A shaft must carry 110 rpm and up to 3 N m from a gear motor in a sealed case out into chlorinated pool water; 60,000 shafts are needed a year. All distances count from the motor's mounting face: a 2.5 mm pilot stands round the motor's 8 mm shaft of plain steel, which reaches 20 mm and has a 3 mm cross hole at 11.5 mm; a ball bearing 17 × 26 × 5 sits at 24.5 to 29.5 mm and two lip seals for a 17 mm shaft at 30 to 40 mm. Outside, a plastic pinion with a D-shaped bore for 12 mm, 10 mm over the flat, sits from 44 to 55.5 mm and is kept on by an M4 screw in the shaft's end; the seals are pushed on from that end.

The motor's own shaft would rust and is too short, so a stainless 316 sleeve shaft takes over inside the dry case. It starts 3.5 mm from the motor's face, clear of the pilot, and is 52 mm long.

An 8 mm socket, 17.5 mm deep, slips over the motor's shaft, and a 3 mm cross pin drives it. At 3 N m the pin carries 3000/8 = 375 N on each of its two shear planes.

The body is a plain 17 mm journal with no shoulder, ground for bearing and seals in one pass. Its outer end tapers to 14.8 mm, so the seal lips open gradually instead of catching an edge.

Beyond that it steps to 12 mm with a milled flat for the pinion. Between the M4 thread and the flat, 2 mm of steel is left. The blind thread and the socket don't meet, so no water can run through the shaft.

The model, in build123d:

```python
"""Drive shaft. Its Z counts from its inner end, 3.5 mm from the motor's mounting face, and points out toward the pinion."""

import math
from build123d import *

RIB_DRAFT = 0.6
MOTOR_SHAFT = 8
SHAFT_D = 17
SHAFT_BODY = 40
SHAFT_END_D = 12
SHAFT_END = 12
SHAFT_FLAT = 10
SHAFT_L, SHAFT_FLAT_AT, SHAFT_CHAMFER, SHAFT_LEAD = SHAFT_BODY + SHAFT_END, SHAFT_BODY + 0.5, 0.5, (1.1, 2.6)  # SHAFT_LEAD: the cone that opens the seal
SOCKET_L = 17.5
CROSS_PIN_AT = 8
CROSS_PIN_D = 3
M4 = 4
M4_DEEP = 10
M4_RUN_OUT = 3
M4_DRILL = 3.3


def lean(length, angle=RIB_DRAFT):
    """How far a drafted face leans in over a length."""
    return abs(length) * math.tan(math.radians(angle))


def turned(*outline):
    """A solid of revolution about Z from its (radius, height) outline."""
    with BuildPart() as body:
        with BuildSketch(Plane.XZ):
            Polygon(*outline, align=None)
        revolve(axis=Axis.Z)
    return body.part


def post(x, y, z0, z1, d, draft=RIB_DRAFT):
    """A round post or hole, d across at z0, that narrows toward z1."""
    return turned((0, z0), (d / 2, z0), (d / 2 - lean(z1 - z0, draft), z1), (0, z1)).moved(Pos(x, y))


def hole(x, y, z0, z1, d):
    """A plain upright pin hole."""
    return post(x, y, z0, z1, d, 0)


def block(x0, x1, y0, y1, z0, z1, r=0, draft=0):
    """A block with corner radius r that has its sizes at z0 and narrows toward z1."""
    with BuildPart() as body:
        with BuildSketch(Plane(((x0 + x1) / 2, (y0 + y1) / 2, z0), (1, 0, 0), (0, 0, z1 - z0))):
            RectangleRounded(abs(x1 - x0), abs(y1 - y0), r) if r else Rectangle(abs(x1 - x0), abs(y1 - y0))
        extrude(amount=abs(z1 - z0), taper=draft)
    return body.part


def drill_point(d):
    """Height of a 118 degree drill's cone."""
    return d / 2 / math.tan(math.radians(59))


r, end, socket, core = SHAFT_D / 2, SHAFT_END_D / 2, MOTOR_SHAFT / 2, M4_DRILL / 2
drilled, c = SHAFT_L - M4_DEEP - M4_RUN_OUT, SHAFT_CHAMFER
with BuildPart() as shaft:
    add(turned((socket + c, 0), (r - c, 0), (r, c), (r, SHAFT_BODY - SHAFT_LEAD[1]), (r - SHAFT_LEAD[0], SHAFT_BODY), (end, SHAFT_BODY), (end, SHAFT_L - c), (end - c, SHAFT_L),
               (M4 / 2, SHAFT_L), (M4 / 2, SHAFT_L - M4_DEEP), (core, SHAFT_L - M4_DEEP), (core, drilled), (0, drilled - drill_point(M4_DRILL)),
               (0, SOCKET_L + drill_point(MOTOR_SHAFT)), (socket, SOCKET_L), (socket, c)))
    add(block(SHAFT_FLAT - end, r, -r, r, SHAFT_FLAT_AT, SHAFT_L), mode=Mode.SUBTRACT)
    add(hole(0, 0, -r, r, CROSS_PIN_D).moved(Location((0, 0, CROSS_PIN_AT), (0, 90, 0))), mode=Mode.SUBTRACT)

result = shaft.part
```
